- Plate under a tilting couch that sets its angle. Datum: the couch's pivot, couch level.
- Couch beam: 40 mm wide, its flat underside 55 mm above the pivot.
- Fixed guide screw: 12 mm shoulder, 845 mm ahead and 20 mm below. The shoulder is 12 mm long, and a 2.5 mm washer takes part of that.
- Fixed locking pin: 8 mm, 875 mm ahead and 20 mm below.
- Tilt: head end 2° down to 4° up, locked every 2°. The plate also ends the travel.
- Load at the pin: 1.3 kN, vertical.
- Dust, mud, and use by hand with gloves.
- Quantity: 40 a year.

At 875 mm from the pivot, 2 degrees is a step of 30.5 mm, so four locking holes fit in one row with 22 mm of steel between them. A flat laser-cut plate is enough: 8 mm S355, welded by its top edge to the beam. The pin bears on it with 1.3 kN / (8 x 8 mm²), about 20 MPa.

Each hole is 8.4 mm high, for little play in tilt, but 11 mm long toward the pivot. Errors in that distance then don't stop the pin from entering.

Beside the holes runs a curved slot, 13.4 mm wide for the 12 mm shoulder. Its ends stop the couch at -2 and +4 degrees.

The plate measures 74 x 158 mm. With the washer, it leaves 1.5 mm of side play on the shoulder.

CAD program (CadQuery, mm):

```python
"""Tilt stay."""

import math
import cadquery as cq


def sin(degrees):
    return math.sin(math.radians(degrees))


def polar(radius, degrees):
    return radius * math.cos(math.radians(degrees)), radius * sin(degrees)


LIGHT = 40
PLATE = 8
SPINE_RISE = 75
TILT_RADIUS, INDEX_RADIUS, TILT_RANGE, TILT_STEP, STAY_MARGIN = 845, 875, (-2, 4), 2, 22
TILT_DROP = 20  # of the guide screw and plunger below the pivot; it keeps the finger gap under the spine at the lowest tilt
GUIDE_SCREW = (12, 12, 16)
GUIDE_SLOT = 13.4
INDEX_HOLE = (11, 8.4)


def make_tilt_stay():
    """About the couch's pivot, X to the rear. The plunger sets the tilt in one of its holes; the slot guides it and ends the travel."""
    top, bottom = SPINE_RISE - LIGHT / 2, -INDEX_RADIUS * sin(TILT_RANGE[1]) - TILT_DROP - STAY_MARGIN
    short = math.degrees((GUIDE_SLOT - GUIDE_SCREW[0]) / 4 / TILT_RADIUS)
    radius, level = math.hypot(TILT_RADIUS, TILT_DROP), 180 + math.degrees(math.atan2(TILT_DROP, TILT_RADIUS))
    stay = (
        cq.Workplane("XY")
        .moveTo(-(TILT_RADIUS + INDEX_RADIUS) / 2, (top + bottom) / 2)
        .rect(INDEX_RADIUS - TILT_RADIUS + 2 * STAY_MARGIN, top - bottom)
        .extrude(PLATE)
        .edges("|Z and <Y")
        .fillet(12)
    )

    start, end = level + TILT_RANGE[0] + short, level + TILT_RANGE[1] - short
    middle = (start + end) / 2
    inner, outer = radius - GUIDE_SLOT / 2, radius + GUIDE_SLOT / 2
    guide = (
        cq.Workplane("XY")
        .moveTo(*polar(outer, start))
        .threePointArc(polar(outer, middle), polar(outer, end))
        .tangentArcPoint(polar(inner, end), relative=False)
        .threePointArc(polar(inner, middle), polar(inner, start))
        .tangentArcPoint(polar(outer, start), relative=False)
        .close()
        .extrude(PLATE)
    )
    stay = stay.cut(guide)

    index_hole = cq.Workplane("XY").center(-INDEX_RADIUS, -TILT_DROP).slot2D(*INDEX_HOLE).extrude(PLATE)
    for tilt in range(TILT_RANGE[0], TILT_RANGE[1] + 1, TILT_STEP):
        stay = stay.cut(index_hole.rotate((0, 0, 0), (0, 0, 1), tilt))
    return stay


result = make_tilt_stay()
```
